Two stainless tubes of a vacuum housing have to be joined end to end on one axis: the body, 69.85 mm outside, and the neck, 38.1 mm outside, both with 1.6 mm walls. Take the body's end as z = 0, with the neck going up from there.

The housing is lowered blind over a delicate instrument whose tip is 32 mm wide. The tip must find its own way into the neck's 34.9 mm bore without being knocked. Inside the body nothing wider than that tip comes within 50 mm below z = 0. About 150 mm below the tip the instrument has a deck 62 mm across, which enters the housing before the tip reaches the top of the body.

Loads: 1 bar from outside, and 11 N m of bending when the instrument hangs horizontally. The joints must hold 1e-10 mbar l/s of helium and leave no trapped gas on the vacuum side. The housing is baked at 200 °C. 300 a year.

The piece closes the step between the tubes and doubles as a funnel. I turn it from 304L bar, which welds to both.

The rim is 69.85 mm across and 1.6 mm thick, the same as the body's wall, so a butt weld can go right through. No spigot stands behind the seam: the thick middle is 58 mm across and stays 4.3 mm inside the tube, so no gas is trapped there.

The thin rim is the weakest section. Bending gives 3.0 N/mm at the tube wall and air pressure 1.8. The rim bends most where it meets the thick middle, on a shorter circle of 29 mm radius: 6 × 4.8 × (34.1 / 29) × 5.1 / 1.6² makes about 67 MPa, against a yield of 170 cold and about 120 in the bake.

The neck sits in a 38.4 mm socket, 3.5 mm deep, over a flush 34.9 mm bore. Below it a cone opens to 57 mm over 19 mm of height, about 30 degrees from the axis. It catches the 32 mm tip up to 12 mm off centre. The body's bore alone would let the tip stand 17 mm off and strike the cone's edge, but the deck has only 2.3 mm of play a side. Keep the housing within 3 degrees of upright as it comes down: that adds 8 mm, 10 in all.

Weld the neck from inside, through the cone, where its end meets the flush bore, and do it before the body goes on. A sealing weld outside would trap gas in the 0.15 mm gap round the neck.

CAD program (FreeCAD, mm):

```python
"""Shoulder. Its rim is as thin as the tube, and is butt welded right through. The throat leads the instrument's tip into the neck.
Here z = 0 is the rim's outer face, 1.6 mm above the body's end."""

from math import radians, tan
import FreeCAD as App
import Part
from FreeCAD import Vector

HOUSING_D = 69.85
NECK_D = 38.1
WALL = 1.6
SEAT_PLAY = 0.3
SHOULDER_T, NECK_SEAT, THROAT_D, THROAT_MOUTH, THROAT_ANGLE = 5, 3.5, 58, 57, 30
NECK_BORE = NECK_D - 2 * WALL
SHOULDER_H = SHOULDER_T + round((THROAT_MOUTH - NECK_BORE) / 2 / tan(radians(THROAT_ANGLE)))

shoulder = Part.makeCylinder(HOUSING_D / 2, WALL, Vector(0, 0, -WALL))
shoulder = shoulder.fuse(Part.makeCylinder(THROAT_D / 2, SHOULDER_H, Vector(0, 0, -SHOULDER_H))).removeSplitter()
shoulder = shoulder.cut(Part.makeCylinder(NECK_BORE / 2, SHOULDER_H, Vector(0, 0, -SHOULDER_H)))
shoulder = shoulder.cut(Part.makeCylinder((NECK_D + SEAT_PLAY) / 2, NECK_SEAT, Vector(0, 0, -NECK_SEAT)))
shoulder = shoulder.cut(
    Part.makeCone(THROAT_MOUTH / 2, NECK_BORE / 2, SHOULDER_H - SHOULDER_T, Vector(0, 0, -SHOULDER_H))
)

result = shoulder.removeSplitter()
Part.show(result)
```
